When no plug is in, a sprung flap covers the socket of an outdoor charger, and a seal on the flap's back must keep rain and dust out at −20 to +50 °C. The socket's opening is a circle of 25.9 mm radius cut by a flat 18.9 mm above its centre; its rim is level from 1 to 2.6 mm outside that outline and lies 2 mm from the closed flap, whose back has a locating rib 1.2 mm high with its outer edge 5.6 mm inside the outline. The flap swings on a hinge 38 mm above the centre, and its spring has only 22 N mm to spare for pressing the seal shut; other parts of the flap begin 28 mm above the centre at the hinge and 31 mm from it elsewhere, and 20,000 seals are needed a year.

With 22 N mm at 38 mm, the whole seal may push back with only 22/38 = 0.6 N. A solid gasket would need far more, so the seal is a thin lip that bends. It is pressed in EPDM of 40 Shore A, which stands sun and rain and stays flexible at −20 °C.

A flat band, 3.5 mm wide and 1.2 mm thick, is glued to the flap and fits round the rib with 0.1 mm of play. From it the lip slopes outward, 0.82 mm thick at its root and 4.2 mm wide. Its tip lands 2.2 mm outside the opening's outline, on the level part of the rim, which bends it back 0.4 mm.

Taken as a straight strip with E of about 1.7 MPa, the lip gives 3 × 1.7 × 0.046 × 0.4/4.2³ = 0.0013 N per mm. Over 170 mm that is 0.2 N, or 8 N mm at the hinge. The closed outline and frost add to this, so closing must be tested cold.

The part in CadQuery (millimetres):

```python
"""Flap seal, drawn about the axis through the opening's centre.

Y points toward the hinge and Z out of the socket; the rim is at Z 13.5, the closed flap's back at Z 15.5.
"""

import math

import cadquery as cq

RING_TOP = 18
RING_WALL = 2.5
FLAP_BACK = RING_TOP - RING_WALL
LIP, LIP_BORE, LIP_ROOT, LIP_TIP = 0.85, -5.5, (-2, 14.3), (2.2, 13.1)
WELL_R = 25.9
WELL_FLAT = 18.9


def well(grow=0, z=0):
    """The Type 2 outline: a circle with a flat on top."""
    r, flat = WELL_R + grow, WELL_FLAT + grow
    x = math.sqrt(r**2 - flat**2)
    return (
        cq.Workplane("XY", origin=(0, 0, z))
        .moveTo(-x, flat)
        .threePointArc((0, -r), (x, flat))
        .close()
    )


def well_cone(*rows):
    """A body through the well's outline, grown by so much at each height."""
    wires = [well(grow, z).val() for grow, z in rows]
    return cq.Workplane(obj=cq.Solid.makeLoft(wires, True))


lip = well_cone((LIP_ROOT[0], FLAP_BACK), *[(grow, z + LIP) for grow, z in (LIP_ROOT, LIP_TIP)], LIP_TIP)
under = well_cone(LIP_ROOT, (LIP_TIP[0] - 0.25, LIP_TIP[1]))
bore = well(LIP_BORE, LIP_ROOT[1]).extrude(FLAP_BACK - LIP_ROOT[1])

result = lip.cut(under).cut(bore)
```
